Inside a forced-air heater, a 20 kW oil flame burns in a horizontal tube. Design that tube.

It lies on the axis of a round heat shield, 181.8 mm in the bore and 390 long, on six supports welded to the tube. The three near the burner plate are screwed to the shield; the three near the nose cone slide in it. Cooling air must pass all round between the two, through at least 10 mm. A burner plate closes one end and a nose cone the other. Both are shallow pans, pressed to suit your bore, and each slides 16 mm in for spot welding. The flame needs at least 300 mm between them. The tube must not stick out of the shield at either end.

Expect about 450 °C at the wall, with many heating cycles a day and air from the fan outside. It carries only the two pans and a small burner. Yearly quantity: 20,000.

At 450 °C and with daily cycling, plain steel would scale and zinc would not last, so the tube is 304 stainless. The load is small, and 0.8 mm sheet is stiff enough once rolled and easy to spot weld to the end pans.

The outside diameter is 160 mm. In a 181.8 bore that leaves 10.9 mm for air all round, while the flame keeps nearly the largest bore allowed.

The length is 374 mm. Two 16 mm overlaps leave 342 mm for the flame, and the tube stays 16 mm shorter than the shield. Heated by 430 degrees it grows about 2.8 mm, nearly all toward the nose cone, where the supports slide, and that difference covers it.

It is a plain cylinder, sheared from coil, rolled and butt welded along one seam. With no holes or flanges, nothing disturbs the rolling or collects heat stress. The seam lies at the bottom.

CAD program (CadQuery, mm):

```python
"""Chamber, drawn upright: z runs along its axis from the nose cone's end, and -y is the bottom once it lies in the heater."""

import cadquery as cq

CHAMBER_L = 374
CHAMBER_R = 80
HOT_T = 0.8

r = CHAMBER_R
t = HOT_T
length = CHAMBER_L

sheet = cq.Workplane("XY").circle(r).circle(r - t).extrude(length)

# butt seam
seam = cq.Workplane("XY").center(0, -r).rect(0.1, 4).extrude(length)

result = sheet.cut(seam)
```
